Stretching the two springs at one hip of an exoskeleton takes 406 N, and two M6 × 60 hexagon screws do it by drawing the springs' holder down the thigh toward a fixed block. The thigh is a slot profile with an 8 mm T-slot for M6 slot nuts; from the slot's centre and the profile's face, the screws run parallel to the slot at 10.5 mm to each side and 11 mm out. Their heads, 10 mm across flats, bear under the block, and their tips must already catch the holder's thread when it stands 38 mm above. The block is moved only when the thigh's length is set; two a year.

The length along the thigh follows from the screws. Of 60 mm, 38 mm is the gap, and a 14 mm block leaves 8 mm in the holder's thread.

The block is 34 mm wide, so both hexagon heads bear fully, and 19 mm deep, which leaves 4.7 mm of metal outside the screw holes and 7.7 mm toward the profile. All three holes are plain 6.6 mm clearance, since the threads are in the holder and the slot nut.

One M6 screw in the middle clamps the block. At a friction of 0.15 it has to press with 406 / 0.15 = 2.7 kN, well within an M6. A tongue 7.8 mm wide and 2.5 mm high runs in the slot and keeps the block square while one draw screw is turned before the other.

It is milled from 6061, from three sides.

The part in FreeCAD (millimetres):

```python
"""Draw block. X = 0 is the slot's centre, Y runs up the thigh from the hip's axis, and Z runs into the profile, whose face is at Z = 90."""

import FreeCAD as App
import Part
from FreeCAD import Vector

CLEAR = {3: 3.4, 4: 4.5, 5: 5.5, 6: 6.6}
SPRING_MOUNT_SEAT = 71
DRAW_BLOCK_Y = (-281, -267)
DRAW_BLOCK_W = 34
DRAW_TONGUE = (7.8, 2.5)
DRAW_SCREW_X = 10.5
DRAW_SCREW_Z = 79
DRAW_BLOCK_SCREW = sum(DRAW_BLOCK_Y) / 2
PROFILE_Z = 90


def outboard(z):
    """The face at depth z that looks outward; Y is still up."""
    return App.Placement(Vector(0, 0, z), App.Rotation(Vector(0, 1, 0), 180))


def layer(width, ys, z0, z1):
    """A block about X = 0 between two heights."""
    return Part.makeBox(width, ys[1] - ys[0], z1 - z0, Vector(-width / 2, ys[0], z0))


def holes(face, spots, d, depth):
    return [
        Part.makeCylinder(d / 2, depth, Vector(x, y, -depth)).transformed(face.toMatrix())
        for x, y in spots
    ]


def draw_seat(y):
    """The face at height y that looks down the thigh, between the two draw screws."""
    return App.Placement(Vector(0, y, DRAW_SCREW_Z), App.Rotation(Vector(1, 0, 0), 90))


part = layer(DRAW_BLOCK_W, DRAW_BLOCK_Y, SPRING_MOUNT_SEAT, PROFILE_Z)
tongue = layer(DRAW_TONGUE[0], DRAW_BLOCK_Y, PROFILE_Z, PROFILE_Z + DRAW_TONGUE[1])  # runs in the 8 mm T-slot
part = part.fuse(tongue).removeSplitter()

screws = holes(outboard(SPRING_MOUNT_SEAT), [(0, DRAW_BLOCK_SCREW)], CLEAR[6], 30)
screws += holes(
    draw_seat(DRAW_BLOCK_Y[0]),
    [(-DRAW_SCREW_X, 0), (DRAW_SCREW_X, 0)],
    CLEAR[6],
    DRAW_BLOCK_Y[1] - DRAW_BLOCK_Y[0],
)
for screw in screws:
    part = part.cut(screw)

result = part
Part.show(result)
```
